A cable trough of 2 mm sheet comes in lengths that butt end to end with a 2 mm gap. At each joint something has to hold the two back walls in line, so that a plastic cable chain slides past without catching.

- Each wall has one 5.5 mm hole. The two holes are 50 mm apart across the joint and 15 mm below the wall's top edge.
- M5 button-head screws go in from inside the trough.
- The part sits on the outside of the walls and may not rise above their top edge.
- The fitter has one hand free and can't see behind the wall.
- Only light loads, from cables that are dragged along.
- 400 a year.

One hand and no view rule out loose nuts, so the strap itself is the nut. It is flat bar, 80 × 25 × 5 mm, with two M5 threads 50 mm apart. Five millimetres give about six turns of thread, and make the strap far stiffer than the 2 mm walls that it pulls into line.

At 25 mm wide and centred on the holes it ends 2.5 mm below the wall's top edge. At 80 mm long it reaches 15 mm beyond the centre of each thread.

The size is a stock bar in S235, so the part is a saw cut and two tapped holes. It is symmetrical, and can't be fitted the wrong way round.

CAD program (CadQuery, mm):

```python
"""Tray joiner, drawn lying flat: x runs along the trough, y up the wall and z outward from it.
The origin is on the wall's outer face, midway between the two holes and 15 below the top edge."""

import cadquery as cq

JOINER = (80, 25, 5)
JOINER_SCREWS = 50
JOINER_THREADS = 5  # M5, tapped right through

strap = (
    cq.Workplane("XY")
    .box(*JOINER, centered=(True, True, False))
    .faces(">Z")
    .workplane()
    .rarray(JOINER_SCREWS, 1, 2, 1)
    .hole(JOINER_THREADS)
)

result = strap
```
